A camera arm swings on a cross shaft that passes through both walls of a sealed aluminium gear case. This part carries the shaft in one wall.

From the case's middle plane, outward:
- The shaft has a 14.6 mm shoulder ending at 5 mm, then runs at 11.96 mm diameter. It is pushed in sideways through the wall before this part is fitted.
- An O-ring sits in a 2 mm groove in the shaft, centred at 7.8. It needs a smooth track.
- The case wall lies from 6.2 to 10.5.
- The arm's bar begins at 10.75 and turns beside the wall.

About 400 N presses on the shaft here, over slow swings of 72 degrees. Water at 10 m depth stands outside, and none may pass round the part. 120 are needed a year.

The part is bearing, seal track and end stop in one, so I use solid phosphor bronze: it runs against stainless at low speed and doesn't corrode. Outside and bore are turned in one chucking and stay true to each other.

The outside is 17.05 mm, pressed into a 17 mm hole with retaining compound, which closes the path round it. That hole must first pass the shaft's 14.6 mm shoulder, so the bush needs more than 1.3 mm of wall.

It is 5.5 mm long, from 5.15 to 10.65. The inner end stops the shaft's shoulder with 0.15 mm of play. The outer end stands 0.15 mm proud of the wall, so the bar rubs on bronze and not on the case.

The bore is drawn at 12.03 mm and closes by about 0.03 mm in the press, which leaves the shaft 0.04 mm to turn in. Away from the groove and chamfer about 3 mm carries: 400/(12 × 3) = 11 MPa, which is fine for slow swings.

The part in CadQuery (millimetres):

```python
"""Lift bush. Pressed in with retaining compound, which seals it; its bore then closes to about 12.00, a running fit on the shaft, and its end guides the lift bar."""

import cadquery as cq

LEAD_IN = 0.4
PRESS_FIT = 0.03
BUSH_FIT = 0.05
END_PLAY = 0.1
BAR_IN = 10.75
SECTOR_W = 10
LIFT_SHAFT_D = 12
LIFT_BUSH_D = 17


r, bore, start, end = (LIFT_BUSH_D + BUSH_FIT) / 2, (LIFT_SHAFT_D + PRESS_FIT) / 2, SECTOR_W / 2 + 0.15, BAR_IN - END_PLAY
bush = (
    cq.Workplane("XZ")
    .polyline([
        (bore, start + 0.5),
        (bore + 0.5, start),
        (r - LEAD_IN, start),
        (r, start + LEAD_IN),
        (r, end),
        (bore, end),
    ])
    .close()
    .revolve(360, (0, 0), (0, 1))
)

result = bush
```
